- The drive motor of a toy car sticks out of the side of its gear housing. This part covers it and keeps it in.
- Datum: x outward from the car's middle, y forward and z up from the rear axle.
- Housing face at x 23.5, with pilots for 2.3 x 8 tapping screws at (-36.5, ±17.2).
- Motor axis at (-31.1, 0). Can 23.8 across, ending at x 28.9; rear bearing boss 8.5 across, to x 30.9; solder tags at z ±9.3, to x 33.9.
- A small capacitor sits beside the can, toward the axle. Two 1.1 mm wires leave upward and forward.
- The 28 g motor pushes with about 3 N in a landing.
- The wheel begins at x 53; keep above z -22.5 for ground clearance.
- Dust and dry grass. One a car, 50,000 a year.

The can stands 5.4 mm out of the housing and its tags another 5, so the cover has to be a deep cup. I make it in ABS, 30.2 across and 13.5 deep with a 1.5 mm end wall, which leaves 16 mm to the wheel.

Inside, a ring stands on the end wall. Its 8.7 mm bore takes the motor's bearing boss, and its rim stops 0.25 short of the can. The ring therefore holds the motor's tail in the middle and keeps it from sliding out, without clamping it.

A side pocket toward the axle gives room for the capacitor. Above it a notch in the rim lets both wires out, so the soldered motor can be fitted first and the cap pushed on after. The notch is 2.4 mm high and 1.2 deep, and the two 1.1 mm wires fill it, one above the other, against the housing's face. The chinks beside them are under 0.5 mm, which keeps out grass and grit but not dust, so a dab of hot-melt glue over the notch closes them once the cap is screwed on. A slot 5 high and 10 deep would let the wires straight out from the tags, but leave 48 of its 50 mm² open. Instead they run back from the tags to the notch along the side of the can, where the cap leaves 1.8 mm.

The two screws sit in round ears with 2 mm under the heads. The lower ear reaches z -20.6, inside the limit. Everything draws along the motor's axis, so the mould needs no slides.

The part in FreeCAD (millimetres):

```python
"""Motor cap."""

import FreeCAD as App
import Part
from FreeCAD import Vector
from math import radians, sqrt, tan

WALL = 1.5
DRAFT = 1.0
PIN_DRAFT = 0.6
CLEAR = 2.5
POCKET = 5.0
MODULE = 0.6
PINION_TEETH, WHEEL_TEETH, SMALL_TEETH, AXLE_TEETH = 12, 36, 13, 43
FIRST_CENTRES, SECOND_CENTRES = MODULE * (PINION_TEETH + WHEEL_TEETH) / 2, MODULE * (SMALL_TEETH + AXLE_TEETH) / 2
POD_R = 15.5
POD_X = 23.5
POD_SEAM = 2
CAP_X = 37
GEAR_DROP = 1.2
GEAR_AT = (-sqrt(SECOND_CENTRES**2 - GEAR_DROP**2), -GEAR_DROP)
MOTOR_AT = (GEAR_AT[0] - sqrt(FIRST_CENTRES**2 - GEAR_DROP**2), 0)
TUNNEL_D = 6.9
LONG_TUNNELS = [(-36.5, -17.2), (-36.5, 17.2)]
LONG_X = 29.5
CAN_L = 26.9


def rect(x, y0, y1, z0, z1, radius=0):
    """Closed wire in the plane at x, with rounded corners if a radius is given."""
    if not radius:
        corners = [(y0, z0), (y1, z0), (y1, z1), (y0, z1), (y0, z0)]
        return Part.makePolygon([Vector(x, y, z) for y, z in corners])
    r, k = radius, radius * (1 - sqrt(0.5))
    points = [Vector(x, y, z) for y, z in [
        (y0 + r, z0), (y1 - r, z0), (y1 - k, z0 + k),
        (y1, z0 + r), (y1, z1 - r), (y1 - k, z1 - k),
        (y1 - r, z1), (y0 + r, z1), (y0 + k, z1 - k),
        (y0, z1 - r), (y0, z0 + r), (y0 + k, z0 + k),
    ]]
    edges = []
    for i in range(0, 12, 3):
        start, end, middle, after = points[i], points[i + 1], points[i + 2], points[(i + 3) % 12]
        edges.append(Part.LineSegment(start, end).toShape())
        edges.append(Part.Arc(end, middle, after).toShape())
    return Part.Wire(edges)


def pad(y0, y1, z0, z1, x0, x1, radius=0, draft=DRAFT):
    """Extrudes from x0 to x1. The section is true at x0, and narrows by the draft on its way."""
    inward = abs(x1 - x0) * tan(radians(draft))
    near = rect(x0, y0, y1, z0, z1, radius)
    far = rect(x1, y0 + inward, y1 - inward, z0 + inward, z1 - inward, radius - inward if radius else 0)
    return Part.makeLoft([near, far], True, True)


def post(spots, x0, x1, d, draft=PIN_DRAFT):
    """Round, d across at x0, narrowing toward x1."""
    length = abs(x1 - x0)
    along = Vector(1 if x1 > x0 else -1, 0, 0)
    if not draft:
        return [Part.makeCylinder(d / 2, length, Vector(x0, y, z), along) for y, z in spots]
    end_r = d / 2 - length * tan(radians(draft))
    return [Part.makeCone(d / 2, end_r, length, Vector(x0, y, z), along) for y, z in spots]


bell, duct = POD_SEAM + CAN_L, (MOTOR_AT[0] + 8, -13.5, -11, 5)

cap = post([MOTOR_AT], POD_X, CAP_X, 2 * POD_R - 0.8, DRAFT)[0]
cap = cap.makeFillet(1.5, [e for e in cap.Edges if abs(e.CenterOfMass.x - CAP_X) < 0.01])
cap = cap.fuse(pad(*duct, POD_X, CAP_X - 2, 1.5)).removeSplitter()  # room for the motor's capacitor
cap = cap.fuse(post(LONG_TUNNELS, POD_X, LONG_X, TUNNEL_D - 0.1, DRAFT)).removeSplitter()
cap = cap.cut(post([MOTOR_AT], POD_X, CAP_X - WALL, 2 * (POD_R - WALL) - 0.6, DRAFT))
cap = cap.cut(pad(duct[0] - 2, duct[1] - 1.3, duct[2] + 1.3, duct[3] - 1.3, POD_X, CAP_X - 3.3))
cap = cap.fuse(post([MOTOR_AT], bell + 0.25, CAP_X - 1, 11.2, -DRAFT)).removeSplitter()
cap = cap.cut(post([MOTOR_AT], bell + 0.25, CAP_X - WALL, 8.7, DRAFT))
cap = cap.cut(pad(MOTOR_AT[0] + 6, MOTOR_AT[0] + 16, 6.4, 8.8, POD_X - 0.1, POD_X + 1.2))  # notch that the two leads fill
cap = cap.cut(post(LONG_TUNNELS, LONG_X + 0.1, POD_X + 2, POCKET - 0.3, PIN_DRAFT))
cap = cap.cut(post(LONG_TUNNELS, POD_X - 1, LONG_X, CLEAR, 0))

result = cap.removeSplitter()
Part.show(result)
```
